A coil spring presses a robot's castor arm down, and this cap holds the spring's upper end. It stands on an upright post whose top, the datum, is 8 mm across with an M5 thread 13 mm deep; just below the datum a rubber ring of 14 mm diameter surrounds the post and must be backed from above when the arm strikes it with up to 100 N. The spring is 18 mm outside, of 1.2 mm wire, its upper end 23 mm above the datum, and pushes up with 12 to 22 N. One goes in each robot, 2,000 a year.

Two jobs meet here: holding the spring at 23 mm and backing the rubber ring at zero. A 14 mm body does both. Its lower face covers the ring fully, and it stands inside the spring's 15.6 mm bore with 0.8 mm all round, so it also guides the coils.

At the top a flange 20 mm across and 2 mm thick catches the spring, which makes the cap 25 mm high. A 5.5 mm hole runs through for a long M5 screw into the post; 35 mm of screw leaves 10 mm in the thread.

The loads are small, so 6061 bar is chosen for its light weight and easy cutting. The cap is round throughout and is turned, drilled and parted off.

The model, in build123d:

```python
"""Spring cap."""

from build123d import *

CLEAR = {3: 3.4, 4: 4.5, 5: 5.5, 6: 6.6}  # clearance holes, ISO 273 medium
UP, DOWN = (Align.CENTER, Align.CENTER, Align.MIN), (Align.CENTER, Align.CENTER, Align.MAX)
STOP_D = 14
CAP_D = 20
CAP_T = 2
RISE_GAP = 13
SPRING_L = 40
BUFFER_H = 4
CAP_H = SPRING_L - RISE_GAP - BUFFER_H + CAP_T

with BuildPart() as cap:
    Cylinder(STOP_D / 2, CAP_H, align=UP)
    with Locations((0, 0, CAP_H)):
        Cylinder(CAP_D / 2, CAP_T, align=DOWN)
    Hole(CLEAR[5] / 2)

result = cap.part
```
